Four upright screws, turned together by a chain, raise a carrier's deck. Heights are from the screw's lower end.

- Radial bearing 6002 (15 mm bore, 9 mm wide) at 0 to 9 mm, fitted tight.
- Thrust bearing, 15 mm bore, its top at 30 mm.
- Sprocket on top of it, 30 to 58 mm: 15 mm bore, with a keyway for a 5 × 5 × 18 key. It passes the load down.
- A washer and an M6 screw close the lower end.
- Bronze nut Tr20 × 4, 34 mm long; its underside travels from 71 to 167 mm.
- The tube over the screw travels with the nut; at the lowest, its closed bore ends at 196 mm.
- Load 3.3 kN down, at times 0.5 kN up. The deck must stay up without power.
- Without power, someone must turn all four from the side, with a spanner on one of them.
- 160 a year.

Holding without power comes from the thread itself. A 4 mm lead on a 20 mm screw climbs at about 4°, too flat for the load to turn it back. At some 33% efficiency, 3.3 kN needs 6.4 Nm.

Only 13 mm is free between sprocket and nut, and two jobs share it. A collar from 58 to 64 mm rests on the sprocket and passes the load down. It is also a hexagon, 24 mm across flats, for the spanner. Starting from hexagon bar gives the flats without milling.

A relief, 15 mm across and 8 mm long, lets the threading tool run out. There 3.3 kN gives 19 MPa. The thread ends at 193 mm, so about 24 mm of full thread is still in the nut at the top.

The journal is 15.012 mm, a light press in the bearing, with a milled keyway and an M6 thread in its end. C45 is turned against a centre and blackened.

CAD program (build123d, mm):

```python
"""Lift screw."""

from functools import cache
from build123d import *

SCREW_D = 20
JOURNAL_D = 15
JOURNAL_L = 58
RELIEF_L = 8
SCREW_L = 193
COLLAR_D, COLLAR_FLATS, COLLAR_H = 26.5, 24, 6  # a spanner on this hexagon lowers the cart without power
SPROCKET_H = 28
KEY_W = 5
KEY_L = 18
KEY_Z = JOURNAL_L - SPROCKET_H / 2
KEY_SEAT = JOURNAL_D / 2 - 3
END_THREAD_L = 14
BEARING_PRESS = 0.012
PITCH = {3: 0.5, 4: 0.7, 5: 0.8, 6: 1, 8: 1.25, 10: 1.5, 12: 1.75, 20: 2.5}
UP = (0, 0, 1)
DOWN = (0, 0, -1)
AFT = (0, 1, 0)
RIGHT = (1, 0, 0)
CUT = Mode.SUBTRACT


def facing(point, direction):
    """A place whose z axis points that way."""
    return Location(Plane(point, z_dir=direction, x_dir=AFT if direction[0] else RIGHT))


def half_section(*corners):
    """The section of a turned piece from (diameter, z) corners; a third number chamfers the corner."""
    plain = [Vector(c[0] / 2, c[1]) for c in corners]
    points = []
    for k, corner in enumerate(corners):
        if len(corner) == 2:
            points.append(plain[k])
        else:
            points += [plain[k] + (other - plain[k]).normalized() * corner[2] for other in (plain[k - 1], plain[(k + 1) % len(plain)])]
    with BuildSketch(Plane.XZ) as section:
        Polygon(*[(p.X, p.Y) for p in points], align=None)
    return section.sketch


@cache
def blind_thread(d, depth):
    """What a blind tapped hole takes away below z = 0: the thread, three more pitches of core hole, and the drill's point."""
    core, floor = round(d - PITCH[d], 1), depth + 3 * PITCH[d]
    with BuildPart() as hole:
        revolve(half_section((0, 0), (d, 0), (d, -depth), (core, -depth), (core, -floor), (0, -floor - 0.3 * core)), Axis.Z)
    return hole.part


def tap(d, depth, points, z, down=True):
    with Locations(*[facing((x, y, z), UP if down else DOWN) for x, y in points]):
        add(blind_thread(d, depth), mode=CUT)


def key_slot(width, length, x, z):
    """A DIN 6885 A key's outline, lying along z, on the plane at x."""
    with BuildSketch(Plane.YZ.offset(x)) as slot:
        with Locations((0, z)):
            SlotOverall(length, width, rotation=90)
    return slot.sketch


d, collar, start = JOURNAL_D + BEARING_PRESS, JOURNAL_L + COLLAR_H, JOURNAL_L + COLLAR_H + RELIEF_L
with BuildPart() as part:
    revolve(half_section((0, 0), (d, 0, 0.6), (d, JOURNAL_L), (COLLAR_D, JOURNAL_L, 0.4), (COLLAR_D, collar, 0.4),
                         (JOURNAL_D, collar), (JOURNAL_D, start), (SCREW_D, start), (SCREW_D, SCREW_L, 2.2), (0, SCREW_L)), Axis.Z)
    with BuildSketch():
        RegularPolygon(COLLAR_FLATS / 2, 6, major_radius=False)
    extrude(amount=SCREW_L, mode=Mode.INTERSECT)
    extrude(key_slot(KEY_W, KEY_L, KEY_SEAT, KEY_Z), 4, mode=CUT)
    tap(6, END_THREAD_L, [(0, 0)], 0, down=False)

result = part.part
```
